Datum: the middle of the right rear wheel; u outboard, y rearward, z up.

- The part covers the top of the wheel and catches the grit that it throws up.
- The wheel is 160 mm in diameter and 41 mm wide. It turns but doesn't steer.
- Mounting: a fixed 3 mm plate whose inboard face lies at u -30, with M3 threads at y ±23.2, z 41. Screws go in from the inboard side.
- The rover's leg ends at the plate's inboard face. Under the cap it reaches up to z 27.
- The body's fender has an arch of 99 mm radius about the axle, which the cap must clear.
- The wheel's lower face should stay in view.
- No working load beyond its own weight and a passing hand.
- Made once a year.

The cap has to fit between an 80 mm wheel radius and a 99 mm arch. Its crown has an outer radius of 94.5 mm, which leaves 4.5 mm under the arch. With a 2.6 mm wall there are about 12 mm over the tread for grit to pass. Beside the wheel the gap is 3.9 mm.

A thin double-curved dome like this is printed in PA12 and painted. It needs no mould, and its mounting legs grow out of the inside.

The two legs are 7.4 mm wide and 5 mm thick at the plate, so an M3 x 8 screw passes through the leg and fills the plate's thread. Both screws are hidden inboard.

The outer edge ends 29 mm or more above the axle, which keeps the lower face of the wheel in view. Inboard, the cover reaches past the tread over the end of the leg, and a lip finishes its edge.

The model, in CadQuery:

```python
"""Right rear cap, about the wheel's middle. It is drawn with X outboard and then mirrored, so in the result X points inboard."""

import cadquery as cq

M3_CLEAR = 3.4
WHEEL_R = 80
KING_OFFSET = 44  # from the wheel's middle to the middle of the leg's end
KNUCKLE_FLATS = (14, -9)
STAY_Z = KNUCKLE_FLATS[0] - KING_OFFSET  # inboard face of the mounting plate
CAP_WALL, CAP_RIM, CAP_SCREW = 2.6, 131, (23.2, 121)
CAP_SECTION = [(-61, 30), (27, 30), (27, 67), (20, 84.5), (0, 87.5), (-26, 87), (-43, 85), (-57, 73), (-61, 60)]  # along the axle, radius before the rise of 7 beyond 70; with it the bevel clears the wheel's shoulder by 4


def inset(plan, by):
    """An anticlockwise outline with its edges moved inward."""
    ways = [(cq.Vector(b) - cq.Vector(a)).normalized() for a, b in zip(plan, plan[1:] + plan[:1])]
    out = []
    for k, (x, y) in enumerate(plan):
        u, v = ways[k - 1], ways[k]
        turn = u.cross(v).z
        move = (v - u) * (by / turn) if abs(turn) > 0.2 else cq.Vector(-u.y - v.y, u.x + v.x) * (by / 2)
        out.append((x + move.x, y + move.y))
    return out


def ring(plan, z, r):
    """An outline with its corners eased over r, at the height z."""
    pts = [cq.Vector(x, y, z) for x, y in plan]
    r = r if isinstance(r, list) else [r] * len(plan)
    ease = []
    for k, (p, d) in enumerate(zip(pts, r)):
        sides = [q - p for q in (pts[k - 1], pts[(k + 1) % len(pts)])]
        ease.append([p + s.normalized() * min(d, 0.45 * s.Length) for s in sides])
    edges = []
    for k, (p, (a, b)) in enumerate(zip(pts, ease)):
        if r[k]:
            edges.append(cq.Edge.makeBezier([a, p, b]))
        edges.append(cq.Edge.makeLine(b, ease[(k + 1) % len(pts)][0]))
    return cq.Wire.assembleEdges(edges)


def cap_dome(wall, rise):
    section = [(u, r + rise * (r > 70)) for u, r in inset(CAP_SECTION, wall)]
    section[:2] = [(u, CAP_SECTION[0][1] - 8 - wall) for u, _ in section[:2]]
    outline = ring(section, 0, [0, 0, 0, 3, 8, 8, 7, 6, 6])
    return cq.Workplane("XY").newObject([outline]).toPending().revolve(360, (0, 0, 0), (1, 0, 0))


def cap(edge, lip, rise):
    """A dome over the wheel, about its axle; edge is its lower edge beside the wheel (y, z over the axle)."""
    y, z, rim = CAP_SCREW[0], CAP_SCREW[1] - WHEEL_R, CAP_RIM - WHEEL_R
    lip_body = cq.Solid.makeLoft([ring(lip, rim, 8), ring(lip, rim + 4, 8), ring(inset(lip, 9), rim + 12, 8)], True)
    below_edge = (
        cq.Workplane("YZ", origin=(-26, 0, 0))
        .polyline([(-100, -100), (100, -100), *edge])
        .close()
        .extrude(66)
    )
    below_rim = cq.Workplane("XY", origin=(-70, -100, -100)).box(44, 200, rim + 100, centered=False)
    body = (
        cap_dome(0, rise)
        .union(cq.Workplane(obj=lip_body))
        .cut(cap_dome(CAP_WALL, rise))
        .cut(below_edge)
        .cut(below_rim)
    )

    leg = (
        cq.Workplane("XZ")
        .polyline([(STAY_Z - 5, z - 5), (STAY_Z, z - 5), (STAY_Z, 98), (STAY_Z - 12, 98), (STAY_Z - 5, z + 14)])
        .close()
        .extrude(3.7, both=True)
    )
    for side in (1, -1):  # legs that are screwed to the plate
        body = body.union(leg.translate((0, side * y, 0)).intersect(cap_dome(CAP_WALL / 2, rise)))
    screws = (
        cq.Workplane("YZ", origin=(STAY_Z, 0, 0))
        .pushPoints([(y, z), (-y, z)])
        .circle(M3_CLEAR / 2)
        .extrude(-6)
    )
    return body.cut(screws)


part = cap(
    [(100, 44), (60, 43), (-22, 29), (-45, 52), (-100, 58)],
    [(-61.5, -44), (-44, -67), (-25, -68), (-25, 68), (-44, 67), (-61.5, 44)],
    7,
)

result = part.mirror("YZ")
```
